This is the floor of a 1.8 kg quadcopter, and nearly everything screws to it. From the centre between the motors (x left, y to the tail, mm), M3 screws pass at ±14, -78.4 and ±33, -78 for the front arms; ±14.6, 63.2 and ±30, 53.3 for the rear arms; ±18, -13.2 for deck posts; and ±14 at -151.5 and -99.5 for the camera cage. It needs M3 threads on a 30.5 square about y = -43.5 for boards, and at ±32.5, -65.9; ±31.8, -13.2; ±32.5, 39.5 for stiffening bars below. The bars are 6 thick and lap under the plate only at those screws; from y = -60.9 to -19.6 and from -6.8 to 34.5 they rise level with its top, at x = ±29 to ±36.3 and a little wider by the laps. Transmitters use 20 and 25.5 (M2) or 30.5 (M3) squares about y = 22. Panel tabs, 2 thick, enter at ±23.5, -13.2 (7 long) and ±21.7, 38.5 (3 long). A 10 by 25 capacitor lies lengthwise from y = -28.5, tied at y = -12. Each arm lifts with 22 N. We need 1,500 a year.

Everything here is a hole or an edge in one plane, so I rout it from flat sheet. Phenolic laminate is cheap and does not conduct under the boards. It is 2.5 mm thick, because the bars below supply most of the bending stiffness.

The plate is 256 mm long and 76 mm at its widest. It is broad at the arm roots and has ears over the bars' screws. Between them it narrows to 46 to 50 mm, which makes room for the bars' full thickness and saves mass. Two prongs at the nose reach the front cage screws.

M3 screws that pass through get 3.2 mm holes. Where a thread is needed, the hole is 4.2 mm for a knurled press nut. The capacitor lies in a slot 6 mm wide and so sinks 1 mm, which stops it rolling; two small slots beside it take the tie. Panel slots are 2.3 mm wide for the 2 mm tabs.

The outline's inside corners have a 1.3 mm radius for the cutter. The webs between the 25.5 and 30.5 squares are only 0.8 mm, which I accept, since a transmitter uses one square at a time.

The part in build123d (millimetres):

```python
"""Bottom plate."""

import math
from build123d import *

PLATE_T = 2.5
M3_HOLE = 3.2
M2_HOLE = 2.2
PRESS_NUT_HOLE = 4.2
ROUTED_R, EDGE_R = 1.3, 0.8                   # inside and outside corners of the routed plates
FRONT_BOLT, REAR_BOLT = (33, -78), (30, 53.3)
FRONT_POST, MID_POST, REAR_POST = (14, -78.4), (18, -13.2), (14.6, 63.2)
BAR_Y = MID_POST[1]
BAR_X1 = 36.3
BAR_END_LAP = 47.8
BAR_MID_LAP = 6.3
BAR_BOLTS = [(32.5, -52.7), (31.8, 0), (32.5, 52.7)]
TAIL_EDGE = [(21, 72), (15.7, 100)]
BOTTOM_OUTLINE = [(6, -138), (9.5, -142), (9.5, -156), (17, -156), (17.5, -131), (19, -128), (20, -95), (29, -92.3), (35, -90.8),
                  (37.5, -87), (38, -76), (BAR_X1, BAR_Y - BAR_END_LAP), (27.5, BAR_Y - BAR_END_LAP), (25, -58.5), (25, -22),
                  (27.5, BAR_Y - BAR_MID_LAP), (37.5, BAR_Y - BAR_MID_LAP), (37.5, BAR_Y + BAR_MID_LAP), (27, BAR_Y + BAR_MID_LAP),
                  (23, -4.5), (23, 32.5), (27, BAR_Y + BAR_END_LAP), (BAR_X1, BAR_Y + BAR_END_LAP), (37.8, 56), (29.5, 68.5), *TAIL_EDGE]
BOTTOM_WINDOWS = [[(3, -54), (9, -50), (9, -37), (3, -33)], [(3, 76), (11, 76), (9, 93), (3, 93)]]
VIDEO_Y = 22
VIDEO_PATTERNS = [(20, M2_HOLE), (25.5, M2_HOLE), (30.5, M3_HOLE)]       # its three standard squares
STACK_Y = -43.5
STACK_PITCH = 30.5
CAPACITOR_D = 10
CAPACITOR_L = 25
CAPACITOR_SEAT = 6
LEG_REACH = 2.5
LEG_PADS = (2.5, 42.5)
CAPACITOR_Y = STACK_Y + LEG_PADS[1] - LEG_REACH - CAPACITOR_L            # the capacitor's front end; its legs point to the rear
TIE_Y = -12
TIE_SLOT = (2.8, 5)
CAGE_SCREW_X = 14
CHEEK_BOLTS = (-151.5, -99.5)
PANEL_WALL = 2
PANEL_TABS = [(BAR_Y, 22.5, 7), (38.5, 20.7, 3)]          # y, inner x, length; they stand in the bottom plate


def across(half):
    """A whole outline from its half at +x."""
    return [*half, *[(-x, y) for x, y in reversed(half)]]


def pair(*points):
    """Each point and its mirror image on the right side."""
    return [(side * x, *rest) for x, *rest in points for side in (1, -1)]


def square(pitch, y):
    return pair((pitch / 2, y - pitch / 2), (pitch / 2, y + pitch / 2))


def profile(points, outside=0.0, inside=0.0, plane=Plane.XY):
    """A polygon on a plane, its outside and inside corners rounded."""
    corners = [Vector(p) for p in points]
    if sum(a.cross(b).Z for a, b in zip(corners, corners[1:] + corners[:1])) < 0:
        corners.reverse()
    bends = []                                            # where each corner's arc starts and ends, and its radius
    for a, b, c in zip(corners[-1:] + corners, corners, corners[1:] + corners[:1]):
        into, out = (b - a).normalized(), (c - b).normalized()
        turn = math.atan2(into.cross(out).Z, into.dot(out))
        radius = (outside if turn > 0 else inside) if abs(turn) > 0.05 else 0
        reach = radius * math.tan(abs(turn) / 2)
        bends.append((b - into * reach, b + out * reach, math.copysign(radius, -turn)))
    with BuildSketch(plane) as sketch:
        with BuildLine():
            for (start, end, radius), following in zip(bends, bends[1:] + bends[:1]):
                if radius:
                    RadiusArc(start, end, radius)
                Line(end, following[0])
        make_face()
    return sketch.sketch


POSTS = pair(FRONT_POST, MID_POST, REAR_POST)
STACK = square(STACK_PITCH, STACK_Y)
BAR_NUTS = pair(*[(x, BAR_Y + y) for x, y in BAR_BOLTS])

with BuildPart() as plate:
    extrude(profile(across(BOTTOM_OUTLINE), EDGE_R, ROUTED_R), PLATE_T)
    for window in BOTTOM_WINDOWS:
        for hand in (1, -1):
            extrude(profile([(hand * x, y) for x, y in window], ROUTED_R), PLATE_T, mode=Mode.SUBTRACT)
    with BuildSketch():
        with Locations((0, CAPACITOR_Y + CAPACITOR_L / 2)):
            RectangleRounded(CAPACITOR_SEAT, CAPACITOR_L + 2 * ROUTED_R, ROUTED_R)
        with Locations(*pair(((CAPACITOR_D + TIE_SLOT[0]) / 2, TIE_Y))):
            SlotOverall(TIE_SLOT[1], TIE_SLOT[0], rotation=90)
        for y, x, length in PANEL_TABS:
            with Locations(*pair((x + PANEL_WALL / 2, y))):
                SlotCenterToCenter(length, PANEL_WALL + 0.3, rotation=90)
        with Locations(*STACK, *BAR_NUTS):
            Circle(PRESS_NUT_HOLE / 2)
        with Locations(*POSTS, *pair(FRONT_BOLT, REAR_BOLT, *[(CAGE_SCREW_X, y) for y in CHEEK_BOLTS])):
            Circle(M3_HOLE / 2)
        for pitch, hole in VIDEO_PATTERNS:
            with Locations(*square(pitch, VIDEO_Y)):
                Circle(hole / 2)
    extrude(amount=PLATE_T, mode=Mode.SUBTRACT)

result = plate.part
```
